A sensor head turns on top of a drone, on a unit that plugs into a socket in its back. This part is the unit's housing and carries the turning head. Datum: the head's vertical axis and the socket's floor, y rearward.

- The socket is a tongue: a front round of 14.4 radius about y -1.5, flanks widening by 2° a side, back at y 26.6 with 4 corners. A 0.5 round runs along its floor, and its walls open upward by 1°.
- A floor plate 1 thick closes it from below, with 1.4 screws at x ±8.2, y -6.5 and x ±9.5, y 20.
- The head's shaft is 5.8 across, with its pinion's top at height 14.5 and its shoulder at 19.
- A gear wheel 14.7 across sits at y 10.5 on a servo shaft of 2.6, top also at 14.5. It has no other means of staying on.
- The head sweeps above height 21.8; its neck is 14 across and reaches down to the shaft's shoulder.
- The owner pulls the unit out with about 10 N.
- 100,000 a year; dry use.

One ABS shell with 1 mm walls, open below, does the work of housing, bearing and retainer. The head weighs a few grams and turns slowly, so a plain bearing moulded into the roof replaces a ball bearing. It holds the 5.8 mm shaft over 3.7 mm of length with at least 0.2 mm of play. Its lower end stays 0.2 mm above the pinion, and the roof's ring ends 0.2 mm under the head's neck, so the shaft is held both ways.

A second boss hangs over the servo's shaft and stops 0.25 mm above the wheel. The wheel can then be a simple push fit.

The outside fills the socket with 0.1 mm clearance at the floor, and a 0.5 mm chamfer leads it in. It stands nearly straight for 8.3 mm, then leans in toward the crown. Three small ribs on each leaning flank give fingers upright faces to pinch for the pull. They have no ledge underneath, so friction does the holding: at a coefficient of 0.4, 10 N takes a pinch of 10 / (2 × 0.4) = 12.5 N. Four bosses reach down to the floor plate. The gate goes on the ring, where the head hides it.

The part in CadQuery (millimetres):

```python
"""Turret base, in the drone's coordinates: the brief's datum lies at y -45, z 50.7."""

import math
import cadquery as cq

WALL = 1
DRAFT = 1
PIN_DRAFT = 0.6  # on bosses and cored holes
CORNER = 0.5
GAP = 0.1  # between pieces that are fixed to each other
SMALL_SCREW = 1.4
SMALL_BOSS = 3.2
PILOT = 0.8  # of the screw's diameter
SOCKET_R, SOCKET_Y, SOCKET_BACK, SOCKET_Z = 14.4, -46.5, -18.4, 50.7
PAN_Y = -45
BASE_BAND, BASE_TOP, BASE_TOP_R, BASE_TOP_BACK, RING_D, RING_Z = 59, 67, 11, -25, 19, 69.5
BASE_SCREWS = [(8.2, -51.5), (9.5, -25)]
MODULE = 0.5
SPINDLE_TEETH = 14
WHEEL_TEETH = 28
GEAR_Z = 62.6
GEAR_H = 2.6
SPINDLE_D = 5.8
SERVO_Y = PAN_Y + MODULE * (SPINDLE_TEETH + WHEEL_TEETH) / 2
SERVO_SHAFT = 2.6
tan = lambda degrees: math.tan(math.radians(degrees))
pairs = lambda spots: [(s * x, y) for x, y in spots for s in (1, -1)]


def turned(profile, at=(0, 0)):
    """The profile (radius, z) revolved about the vertical axis through at."""
    return cq.Workplane("XZ", origin=(*at, 0)).polyline(profile).close().revolve(360, (0, 0, 0), (0, 1, 0))


def pilot(at, screw, z, deep):
    """The cored hole for a thread-forming screw, with its lead-in."""
    r = PILOT * screw / 2
    return turned([(0, z - 0.1), (r + 0.25, z - 0.1), (r, z + 0.3), (r - deep * tan(PIN_DRAFT), z + deep), (0, z + deep)], at)


def boss(at, d, root, end):
    """A drafted boss that is d across at its free end."""
    return turned([(0, root), (d / 2 + abs(end - root) * tan(PIN_DRAFT), root), (d / 2, end), (0, end)], at)


def socket_outline(z, gap=0, r=SOCKET_R, y=SOCKET_Y, back=SOCKET_BACK, corner=4, taper=2):
    """A tongue with a round front of radius r about (0, y), that widens toward its back; gap moves it inward."""
    r, back, corner = r - gap, back - gap, corner - gap
    s, c = math.sin(math.radians(taper)), math.cos(math.radians(taper))
    root = r / c + (back - y) * tan(taper)
    trim = corner * tan(45 + taper / 2)
    return (
        cq.Workplane("XY", origin=(0, 0, z))
        .moveTo(root - trim, back)
        .lineTo(trim - root, back)
        .tangentArcPoint((trim * s - root, back - trim * c), relative=False)
        .lineTo(-r * c, y - r * s)
        .tangentArcPoint((0, y - r), relative=False)
        .tangentArcPoint((r * c, y - r * s), relative=False)
        .lineTo(root - trim * s, back - trim * c)
        .tangentArcPoint((root - trim, back), relative=False)
        .close()
        .val()
    )


FLOOR_TOP = SOCKET_Z + WALL


def turret_cone(wall=0):
    levels = [
        socket_outline(SOCKET_Z, GAP + wall),
        socket_outline(BASE_BAND - wall / 5, GAP + wall + 0.15),
        socket_outline(BASE_TOP - wall, wall - wall / 3, BASE_TOP_R, PAN_Y, BASE_TOP_BACK, 6),
    ]
    return cq.Workplane(obj=cq.Solid.makeLoft(levels, True))


def turret_ring(wall=0):
    z0, z1 = BASE_TOP - 2, RING_Z - wall
    r0 = RING_D / 2 - wall
    r1 = r0 - (z1 - z0) * tan(2)
    end = [(r1, z1)] if wall else [(r1, z1 - 0.7), (r1 - 0.7, z1)]
    return turned([(0, z0), (r0, z0), *end, (0, z1)], (0, PAN_Y))


def make_turret_base():
    slope = (SOCKET_R - 0.25 - BASE_TOP_R) / (BASE_TOP - BASE_BAND)
    flank = lambda z: SOCKET_R + 0.1 - (z - BASE_BAND) * slope
    base = turret_cone().union(turret_ring())
    base = base.edges("<Z").chamfer(CORNER)  # it leads into the socket and clears its round corner

    # grip ribs
    for z in (BASE_BAND + 1.2 + 1.9 * k for k in range(3)):
        for x in (flank(z) - 0.5, 0.5 - flank(z)):
            base = base.union(cq.Workplane("XY", origin=(x, -36, z - 0.3)).rect(1, 8).extrude(1.6, taper=DRAFT))

    cavity = turret_cone(WALL).union(turret_ring(WALL))
    for at in pairs(BASE_SCREWS):
        cavity = cavity.cut(boss(at, SMALL_BOSS, RING_Z, FLOOR_TOP))
    base = base.cut(cavity)

    base = base.union(boss((0, PAN_Y), SPINDLE_D + 2.7, RING_Z - WALL + 0.2, GEAR_Z + GEAR_H + 0.2))  # the shaft's plain bearing
    base = base.union(boss((0, SERVO_Y), SERVO_SHAFT + 1.2, BASE_TOP - WALL + 0.2, GEAR_Z + GEAR_H + 0.25))  # it keeps the wheel on the servo
    for at in pairs(BASE_SCREWS):
        base = base.cut(pilot(at, SMALL_SCREW, FLOOR_TOP, 4.5))
    bore = [
        (0, GEAR_Z),
        (SPINDLE_D / 2 + 0.5, GEAR_Z + GEAR_H + 0.2),
        (SPINDLE_D / 2 + 0.16, GEAR_Z + GEAR_H + 0.6),
        (SPINDLE_D / 2 + 0.11, RING_Z),
        (0, RING_Z),
    ]
    return base.cut(turned(bore, (0, PAN_Y)))


result = make_turret_base()
```
